- This tube leads a robot's cables up through its hollow main reducer and keeps grease away from them.
- Datum: underside of the base's deck, heights measured upward.
- Deck: 75 mm bore from 0 to 29 mm. The tube stands still in it and is put in from below.
- A hollow shaft with an 82 mm bore turns round it from 67 to 262 mm, at up to 530 rpm.
- A lip seal for a 75 mm shaft sits from 267 to 277 mm, its lip at 270 mm, and turns slowly with the robot.
- A plastic liner, 65.08 mm outside, is pressed in. Its 3 mm collar lies on the tube's upper end and must stay below 277 mm.
- Grease outside, dry cables inside; the only load is seal drag.
- Yearly need: 100.

Two diameters are given: 75 mm for deck and seal, 65 mm for the liner. Between them lies a 5 mm wall, plenty for seal drag. The part is turned from C45 tube, which gives the lip a clean running surface.

The outside is 74.94 mm all the way up. In the deck that leaves 0.06 mm for retaining compound over the 29 mm bore, and it clears the turning shaft by 3.5 mm a side. A collar 84 mm across and 6 mm thick meets the deck from below and sets the height, so the tube can't be pushed in too far.

The upper end stands at 273 mm. The seal's lip then runs 3 mm below it, clear of the 1 mm chamfer that eases the seal on, and the liner's collar ends at 276 mm, 1 mm below its limit.

CAD program (OpenSCAD, mm):

```openscad
// Cable tube. z = 0 is the robot's mounting face; the underside of the deck, the brief's datum, lies at z = 243.

$fn = 180;

LEAD = 1;
SLIP = 0.06;
DECK_UNDER = 243;
CABLE_TUBE = 75;
CABLE_TUBE_BORE = 65;
CABLE_TUBE_COLLAR = 85;
CABLE_TUBE_TOP = 516;

// A tube wall standing on a collar, with its outer corners chamfered.
module tube() {
    collar = (CABLE_TUBE_COLLAR - 1) / 2;
    outside = (CABLE_TUBE - SLIP) / 2;
    bore = CABLE_TUBE_BORE / 2;
    bottom = DECK_UNDER - 6;

    rotate_extrude()
        polygon([
            [bore + LEAD, bottom],
            [collar - LEAD, bottom],
            [collar, bottom + LEAD],
            [collar, DECK_UNDER - LEAD],
            [collar - LEAD, DECK_UNDER],
            [outside, DECK_UNDER],
            [outside, CABLE_TUBE_TOP - LEAD],
            [outside - LEAD, CABLE_TUBE_TOP],
            [bore + LEAD, CABLE_TUBE_TOP],
            [bore, CABLE_TUBE_TOP - LEAD],
            [bore, bottom + LEAD]
        ]);
}

tube();
```
